In a toy's remote control, each thumb control rocks 8° either way and presses one of two rubber buttons. This is the rocking piece under the thumb pad; one control rocks fore and aft, the other sideways. From the rocking axis, the circuit board lies 4.0 mm below. The buttons stand 8 mm to each side, with free tops 0.2 mm above the axis, and make contact 0.6 mm below it. The case offers two fork blades, 1.75 to 3.4 mm from the middle plane, with round-ended slots 2.8 mm wide that open toward the board. Above, the piece passes a slot of 6.4 × 3.2 mm in a face 9.4 mm up, and the pad seats at 13.2 mm. Excited children press straight down as well. 400,000 a year.

A flat ABS moulding, 3 mm thick, does the whole job, and being symmetrical it serves both controls.

Straight pushes are the hard case. The hub is a disc of 3.9 mm radius, 0.1 mm less than the axis's height over the board, so it rests there as soon as a thumb bears down. The trunnions then only guide. They are 2.6 mm across in 2.8 mm slots, and reach 0.5 mm past the fork blades.

The arms' undersides are level with the axis, 0.2 mm below the buttons' free tops. The buttons lift the lever by the trunnions' play, 0.1 mm, to the round ends of the slots. Both stay squeezed by the other 0.1 mm at rest, which centres the control and stops rattle. At 8° an arm moves 8 × sin 8° = 1.1 mm at the button, well past the 0.7 mm that closes the contact from there.

The stem is 3.6 mm wide. At full tilt its edge reaches 9.4 × sin 8° + 1.8 × cos 8° = 3.1 mm from the centre of the slot, whose half length is 3.2. The slot's ends thus stop the lever soon after full travel.

CAD program (build123d, mm):

```python
"""Thumb lever. It rocks about z on two trunnions; y is up, and the two arms press the keypad's buttons."""

from build123d import *

LEVER_Z = 4
LEVER_T = 3
LEVER_ARM = 8
LEVER_STEM = 3.6
LEVER_TOP = 17.2
TRUNNION_D = 2.6
TRUNNION_L = 2.4
BUTTON_TOP = 4


def both_sides(half):
    return [*half, *[(-x, y) for x, y in half[::-1]]]


tip, stem, hub = LEVER_ARM + 1.5, LEVER_STEM / 2, LEVER_Z - 0.1
with BuildPart() as lever:
    with BuildSketch(Plane.XY.offset(-LEVER_T / 2)):
        Circle(hub)
        Polygon(*both_sides([(tip, BUTTON_TOP - LEVER_Z), (tip, 1.6), (stem, 3.6), (stem, LEVER_TOP - LEVER_Z)]), align=None)
    extrude(amount=LEVER_T)
    Cylinder(TRUNNION_D / 2, LEVER_T + 2 * TRUNNION_L)

result = lever.part
```
